Near each end of a robot track, two inductive heads under the carriage must notice that the end is close. Design the target that they see. Measure x from where detection must begin, y from the track's centreline and z from the top of the 4 mm deck sheet, which can be drilled to suit. The heads are 18 mm across, at y = ±15, with their faces at z = 70.5; they reach 8 mm on steel and must stay covered until the carriage stops at x = 500. Two more heads at y = ±45 must not react. Another target is already screwed down from x = 450 to 650: its foot and screws fill y = -37 to 7 up to z = 9, and its top fills y = -57 to -33 up to z = 67. Nothing touches the part in service. Yearly need: 120.

An inductive head sees steel from furthest away, so this is 3 mm DC01 sheet, laser-cut, folded and powder coated. Its top face lies at z = 66.5. That leaves a 4 mm gap, half the heads' reach, and as much again for errors in the deck and the folds.

The top runs from y = -26 to 29.5, which covers both heads from -24 to 24. It stays 10 mm short of the outer head on one side and 6.5 mm on the other.

The section is a Z. A foot folded back under the top would land on the neighbouring target's foot and screws, so it turns outward instead, to y = 70. The upright stands at y = 28, about 19 mm clear of that neighbour.

At 550 long it carries on 50 mm past the place where the heads stop. Two 7 mm holes in the foot, 480 apart, take M6 screws from above, clear of the top flange.

CAD program (CadQuery, mm):

```python
"""Creep cam. Here x = 0 is the middle of its length, 275 mm past the place where detection must begin; y and z are the brief's."""

import cadquery as cq

SEAT = 390
CARRIAGE_T = 39
BLOCK_H = 70
SEAT_BAR_T = 24.5
RAIL_Z = SEAT - CARRIAGE_T - BLOCK_H
BEAM_R = 20
BEAM_TOP = RAIL_Z - SEAT_BAR_T
DECK_Z = BEAM_TOP - BEAM_R
DECK_T = 4
SENSOR_DROP, SENSOR_GAP = 40, 4  # four heads that reach 8
CAM_SCREWS = [(-240, 56), (240, 56)]
CAM_TOP = SEAT - CARRIAGE_T - SENSOR_DROP - SENSOR_GAP - DECK_Z - DECK_T - 1.5

T, LENGTH = 3, 550
FOOT_END, WEB_Y, TOP_END = 70, 28, -26

# Faces of the web and of the top flange
web_in, web_out = WEB_Y - T / 2, WEB_Y + T / 2
top_under, top = CAM_TOP - T / 2, CAM_TOP + T / 2


def edge_at(y, z):
    return cq.selectors.NearestToPointSelector((0, y, z))


# Sheet of one thickness, bent at an inside radius of one thickness.
result = (
    cq.Workplane("YZ")
    .polyline([
        (FOOT_END, 0),
        (web_in, 0),
        (web_in, top_under),
        (TOP_END, top_under),
        (TOP_END, top),
        (web_out, top),
        (web_out, T),
        (FOOT_END, T),
    ])
    .close()
    .extrude(LENGTH / 2, both=True)
    .edges(edge_at(web_in, 0) + edge_at(web_out, top))
    .fillet(2 * T)
    .edges(edge_at(web_out, T) + edge_at(web_in, top_under))
    .fillet(T)
    .copyWorkplane(cq.Workplane("XY", origin=(0, 0, T)))
    .pushPoints(CAM_SCREWS)
    .hole(7, T)
)
```
